A small two-pole motor needs more iron behind its magnets than its steel can offers. Please design the piece that adds it.

Measure from the can's mouth, along its axis. The can is 2.5 mm thick with a 58.94 mm bore. Two ferrite magnets, 130 degree arcs, lie opposite each other from 30 to 76 mm. Their bore is 45 mm, and they must stay at least 5.5 mm thick. They will be bonded to your part, and your part to the can. Brush gear fills the can up to 21 mm; the can's corner begins at 88 mm.

Each pole gives about 0.73 mWb, half of which returns on each side. Keep the iron near 1.6 T. The motor may reach 130 °C inside. We need 500,000 a year.

The can alone, over 60 mm of length, would carry 0.365 mWb / (2.5 x 60 mm²) = 2.4 T. Adding 1.2 mm gives 3.7 x 60 mm² and 1.6 T. It also leaves the magnets about 5.7 mm of thickness.

I wrap the ring from 1.2 mm DC01 strip, a low-carbon steel that carries flux well. Tube would need its wall and diameter finished; strip comes in the right thickness. The ring is 60 mm long, so it passes the magnets by 7 mm at each end and still clears the brush gear and the can's corner.

The outside is 58.84 mm, which leaves 0.05 mm all round for glue. The ring covers 356 degrees. The open seam, 2 mm wide, lets it spring closed by 0.65 mm on the diameter to enter the can. The seam goes behind the middle of a magnet, where the flux divides and little crosses it.

The part in FreeCAD (millimetres):

```python
"""Flux ring. Wrapped from strip; it shares the return flux with the can. Its open seam lies behind a magnet's middle, where the flux divides.
z = 0 is the ring's end nearer the can's mouth, 23 mm in from it; z runs into the can."""

import FreeCAD as App
import Part
from FreeCAD import Vector

CAN_D = 64
CAN_PLAY = 0.06
CAN_T = 2.5
CAN_R = (CAN_D - CAN_PLAY) / 2
FLUX_T, FLUX_L, FLUX_ARC, BOND = 1.2, 60, 356, 0.1  # a split ring lines the can behind the magnets; BOND is the glue's room on a diameter
FLUX_D = 2 * (CAN_R - CAN_T) - BOND

bore = FLUX_D - 2 * FLUX_T
outside = FLUX_D
z0 = 0
z1 = FLUX_L
arc = FLUX_ARC

profile = Part.makePolygon([
    Vector(bore / 2, 0, z0),
    Vector(outside / 2, 0, z0),
    Vector(outside / 2, 0, z1),
    Vector(bore / 2, 0, z1),
    Vector(bore / 2, 0, z0),
])
result = Part.Face(profile).revolve(Vector(0, 0, 0), Vector(0, 0, 1), arc)
Part.show(result)
```
